On either side of its battery, a wheeled robot needs a floor for electrics. Two cross tubes, 20 mm wide and 170 mm apart between centres, carry it. Measured from the robot's middle, posts end at 82.5 mm and guard hoops begin at 265 mm. One side carries a control box of about 2 kg on four M4 rubber mounts, the other two cable saddles. Both use the same pattern, centred 123 mm out: 36 mm across and 130 mm along the robot. On one side a 60 mm wide leg, 200 mm out, also rests on the floor while the 4.3 kg battery slides over it. Rain and wheel spray get in. The need is 100 a year.

A flat laser-cut sheet of S235, 1.5 mm thick, is welded to the cross tubes. It measures 178 x 182 mm. The width leaves 1.5 mm to the posts and 3 mm to the hoops, and the length laps each tube by 16 mm for the weld.

The load is light. With 60 N in the middle, which is the box at three times its weight, the 150 mm span sees 60 × 150 / 4 = 2.25 N m, or about 53 MPa over the 114 mm of width that the middle drain slot leaves.

Four 4.5 mm holes take the mounts or the saddles. Five slots of 64 x 12 mm let water out, and the battery's leg stands across the lands between them. Turned half round, the same plate fits the other side, so there is one drawing.

The part in build123d (millimetres):

```python
"""Floor plate, as it lies on the robot's right. The origin is the plate's middle, 173 mm out from the robot's middle; x points outward."""

from build123d import *

def corners(x, y):
    return [(-x, -y), (x, -y), (-x, y), (x, y)]


CLEAR = {3: 3.4, 4: 4.5, 5: 5.5, 6: 6.6, 8: 8.5, 10: 10.5}
FLOOR_PLATE, FLOOR_PLATE_X, THIN = (178, 182), 173, 1.5
MOUNT_X, MOUNT_HOLES = 123, corners(18, 65)  # control box on the left, cable saddles on the right
CUT = Mode.SUBTRACT

with BuildPart() as plate:
    with BuildSketch():
        RectangleRounded(*FLOOR_PLATE, 4)
        with Locations(*[(MOUNT_X - FLOOR_PLATE_X + x, y) for x, y in MOUNT_HOLES]):
            Circle(CLEAR[4] / 2, mode=CUT)
        with Locations((40, 0)), GridLocations(0, 30, 1, 5):
            SlotOverall(64, 12, mode=CUT)  # drains
    extrude(amount=THIN)

result = plate.part
```
